- Lid over a memory card and a reset key on top of a round camera housing. The owner opens it with a fingernail, and must not be able to lose it.
- The reset key must work with the lid shut.
- Datum: the housing's centre; x sideways, y rearward, z up.
- Recess: 23.4 × 14 in plan, corners 2.5, centred on x 0, y -18. Its floor is a sphere of radius 40.3, sunk to 39.4 in an oval 11.4 × 5.6 at x 1, y -21.8; the skin around it has radius 41.4.
- A fixed dome of inner radius 42.2 passes over the lid when the camera tilts. Even with the camera at its lowest, it covers the lid's rear corners by about 2 mm.
- Two upright holes, 2 across and 1.8 deep, at x ±8.8, y -22, open into the housing through a flat pad. The pad's underside lies 37.6 from the centre and falls toward the front at 29°.
- A 3.6 mm hole at x 9.5, y -17.8 leads to the key, whose top is at z 32.3.
- 100,000 a year.

A lid that bends, snaps and presses a key can be one piece if it is soft, so I press it in silicone. It is a curved skin 1.05 thick with 0.2 mm of play round its edge. It sits just under the surrounding surface, so the dome passes over it.

Two studs, 1.8 across, go through the holes. Each has a 2.8 mm bead that squeezes through the 2 mm hole and holds behind it. One stud carries 6 mm of extra length with a larger tapered end: when the beads pop out, it slides up as a tether, the soft rear corners bend out from under the dome, and the lid swings aside on it.

A 1.15 mm deep oval at the front edge gives the nail its grip, with extra material behind it. A 1.6 mm plunger ends 0.2 above the reset key, so a press on the ring moulded above it works the key, and the lid at rest does not.

The part in build123d (millimetres):

```python
"""Service flap. Soft lid over the card and the reset key. A nail in its front oval pops two studs; one of them slides out as a tether, and the flap swings aside on it."""

from math import cos, radians, sin, tan
from build123d import *

RIB_DRAFT = 0.75
SEAM = 0.1  # between mouldings that meet
HEAD_R = 45
BALL_R = 41.4
SPOT_AT = (10.1, 14.8)
DOT_AT = (11.3, 6.8)
FLAP_HALF, FLAP_Y, FLAP_CORNER = 11.7, (-25, -11), 2.5
FLAP_T = 1.1
KEY_X, KEY_Y, KEY_D, KEY_L = 8.8, -17.8, 3.8, 6
OVALS = [((1, -21.8), 4.7, 1.8), ((-4, -17.2), 5, 1.6)]
STUD_AT, STUD_D, BARB, TETHER_L = (8.8, -22), 2, 0.4, 6
NAIL_POCKET = 1.2
PLUNGER_D = 1.6
RESET_AT = (9.5, 30.1)
RESET_TOP = 32.3
PAD_LEAN = 61
PAD_R = 37.6
LIGHT_SCREW = (16.4, 5.5)
Z = Vector(0, 0, 1)
SIDES = (1, -1)
HIGH = Align.MAX
MID = Align.CENTER
PAD_WAY = Vector(0, -cos(radians(PAD_LEAN)), sin(radians(PAD_LEAN)))


def lean(length, angle=RIB_DRAFT):
    """What a draft takes off over a length."""
    return length * tan(radians(angle))


def peg(at, way, d, length, draft=RIB_DRAFT):
    """A round peg of diameter d at its start, which narrows along its way by the draft."""
    plane = Plane(at, z_dir=way)
    return Solid.make_cone(d / 2, d / 2 - lean(length, draft), length, plane) if draft else Solid.make_cylinder(d / 2, length, plane)


def cut(*solids):
    add(solids, mode=Mode.SUBTRACT)


def keep(solid):
    add(solid, mode=Mode.INTERSECT)


def ball(r):
    return Solid.make_sphere(r)


SPOTS, DOTS, LIGHT_SCREWS, STUDS = ([(s * a, b) for s in SIDES] for a, b in (SPOT_AT, DOT_AT, LIGHT_SCREW, STUD_AT))


def flap_patch(half, span, corner, inner_r, outer_r, play=0):
    """A patch of the ball's skin under a rounded rectangle."""
    with BuildPart() as part:
        with BuildSketch():
            with Locations((0, sum(span) / 2)):
                RectangleRounded(2 * (half - play), span[1] - span[0] - 2 * play, corner - play)
        extrude(amount=outer_r + 1)
        keep(ball(outer_r))
        cut(ball(inner_r))
    return part.part


def under_pad(at):
    """Where an upright line through that place leaves the flat pad inside the ball."""
    return Vector(*at, (PAD_R - at[1] * PAD_WAY.Y) / PAD_WAY.Z)


def nail_pocket(more, inner_r, outer_r):
    """The flap's front oval, grown by so much, between two radii."""
    at, long, wide = OVALS[0]
    with BuildPart() as part:
        with BuildSketch():
            with Locations(at):
                Ellipse(long + more, wide + more)
        extrude(amount=HEAD_R)
        keep(ball(outer_r))
        cut(ball(inner_r))
    return part.part


skin, floor = BALL_R - 0.05, BALL_R - FLAP_T
with BuildPart() as marks:
    with BuildSketch():
        for at, long, wide in OVALS[1:]:
            with Locations(at):
                Ellipse(long, wide)
        with Locations((KEY_X, KEY_Y)):
            with Locations((-1.2, 0), (1.2, 0)):
                Rectangle(0.7, KEY_L, align=(MID, HIGH))
            Circle(KEY_D / 2)
            Circle(KEY_D / 2 - 0.7, mode=Mode.SUBTRACT)
    extrude(amount=HEAD_R)
    cut(ball(skin - 0.4))
with BuildPart() as below:
    add([nail_pocket(0.8, BALL_R - NAIL_POCKET - 0.7, skin), peg((RESET_AT[0], KEY_Y, RESET_TOP + 0.2), Z, PLUNGER_D, 5)])
    for stud, slack in zip(STUDS, (0, TETHER_L)):
        bead = under_pad(stud) - Z * (STUD_D / 2 + BARB + 0.2)
        add([peg(bead - Z * slack, Z, STUD_D - 2 * SEAM, slack + 6, 0), Pos(bead) * ball(STUD_D / 2 + BARB)])
        if slack:
            add(peg(bead - Z * (slack - 1), -Z, STUD_D + 3 * BARB, 2, 25))
    keep(ball(floor + 0.3))
with BuildPart() as part:
    add([flap_patch(FLAP_HALF, FLAP_Y, FLAP_CORNER, floor, skin, 0.2), below.part])
    cut(marks.part, nail_pocket(0, BALL_R - NAIL_POCKET, BALL_R + 1))

result = part.part
```
